The mast of our forklift rests on two short pivots, one on each side, and is tilted on them once, when it is set plumb. Please design that pivot; 240 a year.

Take the outer face of the mast's bottom plate as zero, and measure outward. The plate is 25 mm thick, has a 40.5 mm hole, and may be welded to. It ends 40 mm ahead of the hole's middle and 50 mm below it. A rail's back lies flush against its inner face, so nothing may stand out there. The chassis seat is a split block with a 60 mm bore, from 75 to 125 mm. Nothing may reach beyond 130 mm.

Worst case is a full load reached out to one side, with the brace pulling down as well: 40 kN downward, in the middle of the seat. The truck works indoors.

With the force at 100 mm from the plate, the root sees 40 kN x 0.1 m = 4 kN m. At 80 mm diameter that is 80 MPa in the bar, comfortable for S355, which also welds well. The weld is the weaker section: the spigot is loose in its hole, so a fillet round the 80 mm body carries everything. It needs a 6 mm throat (8.5 mm leg). In front the plate ends flush with the body, which leaves no room for the fillet over 70° of the round. This gap lies at mid-height, where the bending is least, and costs 5% of the section modulus: 0.95 x π x 80² x 6 / 4 = 28,700 mm³, which gives 140 MPa in bending, and 144 MPa with the shear. With a load factor of 1.5 that is 216 MPa, against about 240 MPa for a fillet weld in S355. That covers the worst case as a single load. Part of the 40 kN comes and goes with every pallet, so the weld's fatigue life must still be worked out from that part before the pivot is released. If it is too short, the body's inner edge must be bevelled for a deeper weld. The piece is turned from bar, and its seat is masked when the mast is painted.

A 40 mm spigot, 24 long, centres it in the plate's hole. It ends 1 mm short of the inner face, so it cannot push against the rail.

The 80 mm body runs out to a shoulder at 73 mm. This leaves 2 mm to the seat block, so the welded mast drops in without rubbing. From there a seat of 59.9 mm runs to 125 mm, flush with the block. At the shoulder the lever is only 27 mm, and the stress 51 MPa. The outer end has a 2 mm chamfer.

The model, in build123d:

```python
"""Trunnion. Its shoulder stands 2 off the saddle."""

from math import radians, sin, tan
from build123d import *

HALF = 725
RAIL_Y = 570
OUTER_Y = RAIL_Y + 5
LOW_TIE_T = 25
TRUNNION_D = 60
TRUNNION_ROOT = 80
SADDLE = (190, 50, 75)


def outline(*corners):
    """A face through corners (x, y); a third number rounds that corner."""
    if sum(a[0] * b[1] - a[1] * b[0] for a, b in zip(corners, corners[1:] + corners[:1])) < 0:
        corners = corners[::-1]
    points, runs = [Vector(c[0], c[1]) for c in corners], []
    for k, (corner, p) in enumerate(zip(corners, points)):
        a, b = (points[k - 1] - p).normalized(), (points[(k + 1) % len(points)] - p).normalized()
        r, half = corner[2] if len(corner) > 2 else 0, radians(a.get_angle(b)) / 2
        runs.append((p + a * (r / tan(half)), p + (a + b).normalized() * (r / sin(half) - r), p + b * (r / tan(half))) if r else (p,))
    edges = []
    for run, following in zip(runs, runs[1:] + runs[:1]):
        edges += [Edge.make_three_point_arc(*run)] if len(run) > 1 else []
        edges += [Edge.make_line(run[-1], following[0])] if (following[0] - run[-1]).length > 1e-6 else []
    return Face(Wire(edges))


def turned(*points):
    """The half section (radius, height) of a round piece, to revolve about z."""
    return Plane.XZ * outline(*points)


TRUNNION_Y = OUTER_Y + LOW_TIE_T

spigot, root, r = TRUNNION_ROOT / 4, TRUNNION_ROOT / 2, TRUNNION_D / 2 - 0.05
shoulder, length = HALF - SADDLE[1] - 2 - TRUNNION_Y, HALF - TRUNNION_Y
with BuildPart() as part:
    revolve(turned((0, 1 - LOW_TIE_T), (spigot - 1, 1 - LOW_TIE_T), (spigot, 2 - LOW_TIE_T), (spigot, 0), (root, 0), (root, shoulder - 1), (root - 1, shoulder), (r, shoulder), (r, length - 2), (r - 2, length), (0, length)))

result = part.part
```
